The rear of a mower's cutting deck hangs from two lift arms. Please design the upright that joins the deck to an arm's pivot.

All positions are from the pivot axis. The deck's top face is 61 mm below. It is 4 mm steel, with a slot 30.3 × 8.3 mm directly under the pivot, long side fore and aft, and the upright is welded to it. The pivot runs in a flanged bronze bush: 20 mm outside, 8 mm long under its flange.

At full lift, a round motor of 104 mm diameter lies overhead. Its axis is then 73 mm above the pivot and 12 mm behind it. Keep at least 5 mm clear for welding tolerance.

If the deck snags at one corner, the actuators can put 2.1 kN on one pivot. Grass, water and engine vibration are constant. Yearly need: 1,000.

The motor overhead limits the eye. Its axis comes within 74 mm of the pivot, so an eye of 15 mm radius leaves 74 − 52 − 15 = 7 mm. A radius of 19 mm would leave only 3 mm.

The eye keeps a 5 mm wall round the 20 mm bush seat. Its two walls have 2 × 5 × 8 = 80 mm², so 2.1 kN gives 26 MPa. The plate is 8 mm thick to match the bush's length and the deck's slot.

From the eye the sides spread to an 88 mm foot, which gives a long weld and resists fore-and-aft loads. A 30 mm tab drops 4 mm into the slot and places the piece without a fixture. All of this is one flat outline, laser cut from S235. The program shows the bush seat finished at 20 mm. The laser cuts it to 19.5 mm, and it is reamed to 20 H7 after welding, because heat can distort it.

CAD program (CadQuery, mm):

```python
"""Rear hanger."""

import math
import cadquery as cq

BEAM_T = 4
LEVER_T = 8
SILL_Z = 323
SILL_H = 50
TAB_L = 30
BOSS_D = 28
REAR_PIVOT = (45, SILL_Z - SILL_H - BOSS_D / 2)
ARM = (135, 7)
REAR_EYE_R = 15  # the rear arms and their hangers rise under the track motors
BUSH = (16, 20)
DECK_Z = 205

FOOT_X = 40
FOOT_R = 4

pivot = REAR_PIVOT
eye_r = REAR_EYE_R

foot = DECK_Z - pivot[1] - ARM[1]
foot_v = foot + FOOT_R

# direction in which the right flank touches both the eye and the foot corner
flank = math.atan2(-foot_v, -FOOT_X) - math.acos((FOOT_R - eye_r) / math.hypot(FOOT_X, foot_v))
middle = (flank - math.pi / 2) / 2
eye_u, eye_v = eye_r * math.cos(flank), eye_r * math.sin(flank)
end_u, end_v = FOOT_X + FOOT_R * math.cos(flank), foot_v + FOOT_R * math.sin(flank)
mid_u, mid_v = FOOT_X + FOOT_R * math.cos(middle), foot_v + FOOT_R * math.sin(middle)

lug = (
    cq.Workplane("XY")
    .moveTo(FOOT_X, foot)
    .threePointArc((mid_u, mid_v), (end_u, end_v))
    .lineTo(eye_u, eye_v)
    .threePointArc((0, eye_r), (-eye_u, eye_v))
    .lineTo(-end_u, end_v)
    .threePointArc((-mid_u, mid_v), (-FOOT_X, foot))
    .close()
    .moveTo(0, 0)
    .circle(BUSH[1] / 2)
    .extrude(LEVER_T / 2, both=True)
)
tab = cq.Workplane("XY").box(TAB_L, 2 * BEAM_T, LEVER_T).translate((0, foot, 0))

result = lug.union(tab)
```
